Floor, rear wall and the rearmost strip of roof of an oil-wet magazine cabinet are wanted, 40 sets a year, 1,188 mm high inside, with the floor running 523 mm forward from the rear wall and the roof strip 68 mm. At the right they meet a flat side wall; at the left, 955 mm away at floor level, a side wall that bulges out by up to 104 mm. The cabinet, up to 100 kg with its weight about 300 mm in front of the rear wall, hangs on a beam inside it, in front of the rear wall, by eight M8 screws put in from behind at 95, 385, 675 and 965 mm from the right wall, 528 and 608 mm above the floor, and three 40 × 110 mm pads pass through at 165, 530 and 895 mm, 568 mm up; cable sockets, grommets, a junction box, an M6 earth screw and two 4 mm blanking plugs also mount on the rear wall, an air inlet passes through it, and oil must leave near the front right corner.

Oil collects where floor and rear wall meet, so I don't want a seam there. One sheet of 2 mm DC01 makes floor, wall and roof strip. Its flat length is 483 + 64 + 1,108 + 64 + 28 = 1,747 mm, at just over a metre wide, which still comes from a common sheet.

Both corners are rolled to a 40 mm inside radius. A sharp fold would hold grinding sludge; a cove wipes clean. The left edge is cut to the curve of the side wall, so that wall can be welded on without trimming.

Eight screws share 1,000 N, or 125 N each. The weight also tips forward. As the beam is in front of the wall, this presses the wall on the beam at the top and pulls on the lower four with up to 300 N m / 0.08 m / 4 = 940 N each, which 2 mm sheet takes under an M8 head. The pads get 54 × 124 mm windows and so never touch the sheet. A 25 mm drain sits 85 mm from the right wall and 35 mm from the front edge. All openings are laser-cut in the flat, and the sheet is coated after the cabinet is welded.

The part in FreeCAD (millimetres):

```python
"""Shell."""

import math
import FreeCAD as App
import Part
from FreeCAD import Vector

CLEAR = {3: 3.4, 4: 4.5, 5: 5.5, 6: 6.6, 8: 9, 10: 11}


def polar(radius, angle):
    return radius * math.cos(math.radians(angle)), radius * math.sin(math.radians(angle))


def grid(xs, ys):
    return [(x, y) for y in ys for x in xs]


def shifted(points, x, y):
    return [(x + u, y + v) for u, v in points]


BED_Y = 173
BED_T = 18
BEAM_D = 50
BEAM_H = 150
BEAM_FACED = 1
BEAM_Y = BED_Y + BED_T - BEAM_FACED
BEAM_TOP = BEAM_H / 2
WALL_SCREWS = grid((-400, -110, 180, 470), (-40, 40))
PAD_XS = (-330, 35, 400)
PAD_W = 40
PAD_H = 110
PAD_ROOM = 7
PAD_WINDOW = (PAD_W + 2 * PAD_ROOM, PAD_H + 2 * PAD_ROOM, PAD_ROOM)
EARTH_AT = (300, 40)  # one screw earths cabinet and beam
VALVE_AT = (437.5, 212)
VALVE_H = 26
VALVE_WALL_HOLE = 14
SHEET, SHEET_R = 2, 2
CLINCH_HOLE = 5.4
BACK_PLATE_Y = BEAM_Y + BEAM_D
BACK_PLATE_T = 3
WALL_Y = BACK_PLATE_Y + BACK_PLATE_T
WALL_X = 565
FLOOR_Z, ROOF_Z, FLOOR_FRONT, ROOF_BACK, COVE_R = -568, 620, -280, 175, 40
SHELL_FOLDS = [(WALL_Y - COVE_R - FLOOR_FRONT, 90, COVE_R), (ROOF_Z - FLOOR_Z - 2 * COVE_R, 90, COVE_R),
               (WALL_Y - COVE_R - ROOF_BACK, 0, 0)]
DRAIN_AT, DRAIN_D = (480, -245), 25  # oil runs out of the floor into the grinder's tub
WALL_PLUGS, WALL_PLUG_D = grid((-394, -92), [316]), 4
LEFT_X = -390
LEFT_LOW, LEFT_HIGH = (17, 2330), (28, 830)  # the two arcs of the left side: angle, radius
SOCKETS = {"power": (372, 126), "encoder": (340, 100)}
SOCKET_D = 20
ENCODER_SOCKET_D = 16
BOX_AT = (302, 225)
BOX_HOLES = grid((-128, 128), (-42, 42))
GROMMET_AT, GROMMET_D, HOSE_GROMMET_AT, HOSE_GROMMET_D = (382, 212), 25, (543, 297), 20


def holes(points, d):
    """Cutters for round holes in the rear wall."""
    return [Part.makeCylinder(d / 2, 40, Vector(x, y, 0)) for x, y in points]


def window(x, y, width, height, radius):
    """Cutter for a window with rounded corners in the rear wall."""
    box = Part.makeBox(width, height, 40, Vector(x - width / 2, y - height / 2, 0))
    return box.makeFillet(radius, [e for e in box.Edges if e.BoundBox.ZLength > 20])


def turned(v, angle):
    return App.Rotation(Vector(0, 0, 1), angle).multVec(v)


def face_of(edges):
    return Part.Face(Part.Wire(Part.sortEdges(edges)[0]))


def fold_path(folds, t, offset=0):
    """Edges of a folded sheet's section, offset from its underside. It starts at the origin along +X."""
    point, angle, edges = Vector(0, 0, 0), 0, []
    for length, turn, radius in folds:
        along, up = Vector(*polar(1, angle), 0), Vector(*polar(1, angle + 90), 0)
        edges.append(Part.LineSegment(point + up * offset, point + along * length + up * offset).toShape())
        point = point + along * length
        if turn:
            centre = point + up * (radius + t if turn > 0 else -radius)
            arm = point + up * offset - centre
            edges.append(Part.Arc(*(centre + turned(arm, turn * f) for f in (0, 0.5, 1))).toShape())
            point, angle = centre + turned(point - centre, turn), angle + turn
    return edges


def folded(folds, t):
    """Section of a folded sheet."""
    under, over = fold_path(folds, t), fold_path(folds, t, t)
    ends = [Part.LineSegment(under[i].Vertexes[i].Point, over[i].Vertexes[i].Point).toShape() for i in (0, -1)]
    return face_of(under + over + ends)


def left_folds():
    (low, low_r), (high, high_r) = LEFT_LOW, LEFT_HIGH
    folds = [(48, low, SHEET_R), (6, -low, low_r), (6, -high, high_r), (6, high, SHEET_R), (10, 0, 0)]
    short = ROOF_Z - FLOOR_Z + SHEET - fold_path(folds, SHEET)[-1].Vertexes[-1].X
    return [*folds[:-1], (10 + short, 0, 0)]


LEFT_FOLDS = left_folds()
# the left wall's section among x and z
LEFT_PLACE = App.Placement(Vector(LEFT_X, FLOOR_Z - SHEET, 0), App.Rotation(Vector(0, 0, 1), 90))


def right_of_wall():
    """All that lies to the right of the left wall's inner face."""
    edges = [e.transformed(LEFT_PLACE.toMatrix()) for e in fold_path(LEFT_FOLDS, SHEET)]
    low, high = edges[0].Vertexes[0].Point, edges[-1].Vertexes[-1].Point
    around = Part.makePolygon([high, Vector(high.x, high.y + 20, 0), Vector(WALL_X + 20, high.y + 20, 0),
                               Vector(WALL_X + 20, low.y - 20, 0), Vector(low.x, low.y - 20, 0), low])
    return face_of(edges + around.Edges)


def make_shell():
    """Floor, rear wall and the first strip of the roof. The origin lies under the floor's front edge, 565 left of the right wall.

    Openings in the rear wall are given as x from there and as height from a line 568 above the floor.
    """
    section = folded(SHELL_FOLDS, SHEET)
    section.Placement = App.Placement(Vector(-WALL_X, 0, 0), App.Rotation(Vector(1, 1, 1), 120))
    shell = section.extrude(Vector(2 * WALL_X, 0, 0))

    wall = App.Placement(Vector(0, WALL_Y - FLOOR_FRONT + 20, SHEET - FLOOR_Z), App.Rotation(Vector(1, 0, 0), 90))
    inside = right_of_wall().extrude(Vector(0, 0, WALL_Y - FLOOR_FRONT + 40))
    shell = shell.common(inside.transformed(wall.toMatrix()))

    openings = [
        *holes(WALL_SCREWS, CLEAR[8]),
        *(window(x, 0, *PAD_WINDOW) for x in PAD_XS),
        *holes(WALL_PLUGS, WALL_PLUG_D),
        *holes([EARTH_AT], CLEAR[6] + 1),
        *holes([(VALVE_AT[0], BEAM_TOP + VALVE_H / 2)], VALVE_WALL_HOLE),
        *holes([HOSE_GROMMET_AT], HOSE_GROMMET_D),
        *holes([SOCKETS["power"]], SOCKET_D + 0.4),
        *holes([SOCKETS["encoder"]], ENCODER_SOCKET_D + 0.4),
        *holes([GROMMET_AT], GROMMET_D),
        *holes(shifted(BOX_HOLES, *BOX_AT), CLINCH_HOLE),
    ]
    cutters = [o.transformed(wall.toMatrix()) for o in openings]
    cutters.append(Part.makeCylinder(DRAIN_D / 2, SHEET + 2, Vector(DRAIN_AT[0], DRAIN_AT[1] - FLOOR_FRONT, -1)))
    return shell.cut(cutters).removeSplitter()


result = make_shell()
Part.show(result)
```
